A conveyor spindle runs in two sealed ball bearings, 21 mm outside and 5 mm wide, held in side plates that are bored separately and may be out of line by up to a degree. This piece goes between each bearing and its plate's plain cylindrical cup, 25 mm H7, and must let the bearing tilt and slide endways without turning loose on it. Behind the bearing the cup's floor leaves 0.3 mm. The radial load is up to about 400 N beside the drive pulley, and the only movement is small settling when the belt is tensioned. It works dry indoors with grease applied once; 8,000 a year.

There are only 2 mm between bearing and cup, too little for a bought self-aligning housing. A ring with a spherical outside fits and needs nothing special from the cup.

The sphere is 24.97 mm in diameter, so it rocks and slides in the 25 mm bore with 0.03 mm of play. The ring is as wide as the bearing, 5 mm. Its wall is 2 mm at the middle and 1.7 mm at the faces. At one degree of tilt its edge moves 12.2 x sin 1° = 0.21 mm, inside the 0.3 mm behind it.

The bore is made to M7, 20.979 to 21.000 mm, with a 0.4 mm lead-in at one end. The bearing's outside is 20.991 to 21.000 mm, so most rings press on, by up to 0.021 mm, but a few may be loose by up to 0.009 mm. Every ring is therefore also fixed to its bearing with a thin film of retaining compound in the bore, kept off the seals. Bore and sphere must share a centre, so both are turned from steel tube in one chucking before parting off. Blackening adds almost nothing to the fitted sizes.

The part in OpenSCAD (millimetres):

```openscad
// Aligning ring. Pressed on a 6801 bearing (21 M7), it gives it a spherical outside, which rocks by a degree in the head plate's cup.

$fn = 96;

LEAD_IN = 0.4;
BEARING_FIT = 0.01;
SPINDLE_BEARING = [12, 21, 5, 14.9];
CUP_D = 25;
CUP_PLAY = 0.03;

// The radius of the aligning ring's sphere, and the radius at which it meets the ring's faces.
r = (CUP_D - CUP_PLAY) / 2;
edge = sqrt(r ^ 2 - (SPINDLE_BEARING[2] / 2) ^ 2);

bore = (SPINDLE_BEARING[1] - BEARING_FIT) / 2;
width = SPINDLE_BEARING[2];

arc_steps = 16;
arc_angle = asin(width / 2 / r);

rotate_extrude()
    polygon(concat(
        [[edge, width], [bore + LEAD_IN, width], [bore, width - LEAD_IN], [bore, 0], [edge, 0]],
        [for (i = [1 : arc_steps - 1])
            let (a = arc_angle * (2 * i / arc_steps - 1))
            [r * cos(a), width / 2 + r * sin(a)]]
    ));
```
